Three small rollers keep a toy robot from falling over, and each needs an axle. The roller is 6.6 mm wide with a 2.12 mm bore and turns freely. It sits in a slot about 7.2 mm wide between two ABS cheeks. Each cheek has a seat 1.97 mm across and 3.4 mm long, in line with the other. In two of the three places the far seat is blind, and the room from its bottom to the outer end of the near seat is 14 mm. In the third both seats are open and only 3.2 mm long, and the cheeks measure 13.7 mm over their outer faces.

The axle goes in from one side, through the roller, and must then stay put for the toy's life without any further piece. The worst load is the whole toy leaning on one roller, 11 N. Indoor use with some damp from cleaning. We need 180,000 a year.

A headless steel pin, 2 mm across and 14 mm long, does the job. It is 0.03 mm larger than the seats, so it presses into the ABS, and 0.12 mm smaller than the roller's bore, so the roller runs on it. Between the open seats it stands out by about 0.15 mm at each end, no more than its bevels.

Even if the 11 N acted at the middle of the slot, the pin would see 11 x 7.2 / 4 = 20 N mm, or 25 MPa. Soft cold-heading steel is ample, and at 180,000 a year cutting wire and forming the ends in one blow is faster than turning. Nickel plating keeps rust away.

The ends differ. The leading one tapers by 0.25 mm on the radius over 0.4 mm, so that it finds the second seat after passing the roller and does not shave the plastic. The other has only a small bevel, 0.15 by 0.2 mm, which keeps nearly the full length in the seat.

CAD program (CadQuery, mm):

```python
"""Roller pin."""

import cadquery as cq

PIN = 2  # gear and roller pins
ROLLER_PIN = 14
ROLLER_PIN_PROFILE = [(0, 0), (PIN / 2 - 0.15, 0), (PIN / 2, 0.2), (PIN / 2, ROLLER_PIN - 0.4), (PIN / 2 - 0.25, ROLLER_PIN), (0, ROLLER_PIN)]

pin = cq.Workplane("XZ").polyline(ROLLER_PIN_PROFILE).close().revolve(360, (0, 0, 0), (0, 1, 0))

result = pin
```
